- A cross shaft in a robot's lift; it rocks through 51° and turns the lifting arms together.
- Datum: the robot's middle.
- Bearings: a dry flanged bush at each end, bore 25 mm, 16.5 long, flange face 193 from the middle. The beams that hold them end at 213.5.
- Arms: 20 mm thick, centred 180 to each side, and a third 104 to one side. They slide on, must share one angle, and are kept in place by M8 set screws with cone points.
- Load: a rod pushes the third arm with 7 kN at a radius of 70, in a plane 123 from the middle. The two outer arms pass its moment on: each lifts 1.75 kN at a radius of 70, and pushes a tie rod to the other shaft with 2.1 kN at a radius of 58. The tie rods load the bushes the same way as the rod.
- Never greased; dusty.
- 600 a year, two per robot; one of the two goes without the third arm.

Three arms must keep one angle under 7 kN x 70 mm = 490 N m, and still slide off. A hexagon does this over its whole length without keys. I saw it from 42CrMo4 hexagon bar, 40 mm across flats and sold quenched and tempered, so only the ends need turning.

Half the moment, 245 N m, runs through the shaft to each outer arm. Counted as a 40 mm round bar, the shaft sees 19 MPa of shear, and at the third arm 5.6 kN x 97 mm bends it to 86.

The hexagon is 385.6 mm long, which leaves 0.2 mm of play at each flange. Beyond it a journal of just under 25 mm runs to the beam's outer face; the whole shaft is 427 mm long. The rod puts 5.6 kN on the nearer bush and a tie rod 2.1 kN more, with 1.75 kN of weight square to them. Together that is 7.9 kN, or 7,900 / (25 x 16.5) = 19 MPa. The journals are induction hardened and ground, since a dry bush wears a soft or rough shaft.

Three 90° dimples on one flat, at 180, 104 and 180 mm, take the set screws' points and place the arms.

CAD program (FreeCAD, mm):

```python
"""Lift shaft."""

import math

import FreeCAD as App
import Part
from FreeCAD import Vector

FREE = 0.04
PLATE = 20  # steel plate of arms and beams
FACED = 19  # as rolled it is 19.4 to 21.3, so whatever sets a pivot's end play is milled to this on both faces
PIVOT_D = 25
BUSH_WALL = 1.5
END_PLAY = 0.2
OUTPUT_Z = 54
SHAFT_HEX = 40
DIMPLE_D = 7
DIMPLE_PILOT = 2.5
DIMPLE_DEPTH = 4
ARM_Y = 180
GEAR_Y = 40
SIDE_BEAM_Y = 204


def turned(profile):
    """A solid of revolution about z from (radius, z) corners."""
    points = [Vector(r, 0, z) for r, z in profile]
    face = Part.Face(Part.makePolygon(points + points[:1]))
    return face.revolve(Vector(0, 0, 0), Vector(0, 0, 1), 360)


SHAFT_SHOULDER, SHAFT_END = SIDE_BEAM_Y - FACED / 2 - BUSH_WALL - END_PLAY, SIDE_BEAM_Y + FACED / 2
CRANK_Y = GEAR_Y + OUTPUT_Z + PLATE / 2
DIMPLES = [-ARM_Y, -CRANK_Y, ARM_Y]  # along the shaft, on its +y flat; the middle one is the third arm's


def lift_shaft_profile():
    journal = (PIVOT_D - FREE) / 2
    return [(0, -SHAFT_END), (journal - 1, -SHAFT_END), (journal, 1 - SHAFT_END), (journal, SHAFT_END - 1), (journal - 1, SHAFT_END), (0, SHAFT_END)]


corner = SHAFT_HEX / 2 / math.cos(math.radians(30))
points = [
    Vector(corner * math.cos(math.radians(60 * i)), corner * math.sin(math.radians(60 * i)), -SHAFT_SHOULDER)
    for i in range(6)
]
hexagon = Part.Face(Part.makePolygon(points + points[:1]))
shaft = hexagon.extrude(Vector(0, 0, 2 * SHAFT_SHOULDER))
shaft = shaft.fuse(turned(lift_shaft_profile())).removeSplitter()

down = Vector(0, -1, 0)
for z in DIMPLES:
    top = Vector(0, SHAFT_HEX / 2, z)
    shaft = shaft.cut(Part.makeCone(DIMPLE_D / 2, 0, DIMPLE_D / 2, top, down))
    shaft = shaft.cut(Part.makeCylinder(DIMPLE_PILOT / 2, DIMPLE_DEPTH, top, down))

result = shaft
Part.show(result)
```
